- Keeps falling glue off the rails and belt under a moving table.
- Datum: the deck's top face, at the middle of the travel.
- It stands on four M4 posts at 33 mm either side and 237 mm either way along; their tops are 31.5 mm up.
- The table's underside is 43 mm up.
- The table's carrier passes below the cover with its upper face 10 mm up. It then rises on both sides, with inner faces 53 mm from the middle. It comes no further than 215 mm from the middle.
- Fixed blocks under the cover reach 13 mm up and 235 mm out.
- It is taken off to tension the belt.
- One per machine, 300 a year.

The carrier wraps round this cover, so its clearances set the section. I fold 1.2 mm DC01 to 102 mm wide, which leaves 2 mm to the rising walls. The side skirts are 20.5 mm deep and end 12.2 mm above the deck, 2.2 mm over the carrier.

At the ends nothing passes, so the flaps there go down 32 mm, to 0.7 mm above the deck. The cover is 490 mm long and clears the fixed blocks. The skirts are only 458 mm long, so they stop short of the end folds and all four bends can be made without welding. The corners stay open, which is acceptable for drips from above.

Four 5.2 mm holes give the M4 screws some play on the posts. The cover lifts straight off once the table is away. It is powder coated.

The model, in FreeCAD:

```python
"""Y cover. The origin is in its top face, 32.7 mm above the deck's, at the middle of the travel; y runs along the travel, z up."""

import FreeCAD as App
import Part
from FreeCAD import Vector


def grid(us, vs):
    return [(u, v) for v in vs for u in us]


def pair(half, middle=0):
    return (middle - half, middle + half)


COARSE = {3: 3.8, 4: 5.2, 5: 6.4}  # coarse clearance holes, by thread size
COVER_T = 1.2
BEND_R = 1.5
Y_COVER_W = 102
Y_COVER_L = 490
Y_SKIRT_H = 20.5
Y_SKIRT_L = 458
Y_FLAP_H = 32
Y_COVER_SCREWS = grid(pair(33), pair(237))


def rounded(half_w, half_l, bottom, top, r):
    """Block with its two top edges along y rounded."""
    block = Part.makeBox(2 * half_w, 2 * half_l, top - bottom, Vector(-half_w, -half_l, bottom))
    edges = [e for e in block.Edges if abs(e.CenterOfMass.z - top) < 0.01 and abs(e.CenterOfMass.y) < 0.01]
    return block.makeFillet(r, edges)


def folded(half_w, half_l, h, t):
    """Sheet with square bends along y, its top at z = 0 and its two legs down to -h."""
    r = max(BEND_R, t)
    outer = rounded(half_w, half_l, -h, 0, r + t)
    inner = rounded(half_w - t, half_l, -h, -t, r)
    return outer.cut(inner)


w, l = Y_COVER_W / 2, Y_COVER_L / 2
flaps = folded(l, w - BEND_R - COVER_T, Y_FLAP_H, COVER_T).rotated(Vector(0, 0, 0), Vector(0, 0, 1), 90)
skirts = folded(w, Y_SKIRT_L / 2, Y_SKIRT_H, COVER_T)
cover = flaps.fuse(skirts).removeSplitter()

holes = [Part.makeCylinder(COARSE[4] / 2, COVER_T, Vector(x, y, -COVER_T)) for x, y in Y_COVER_SCREWS]
cover = cover.cut(holes)

result = cover
Part.show(result)
```
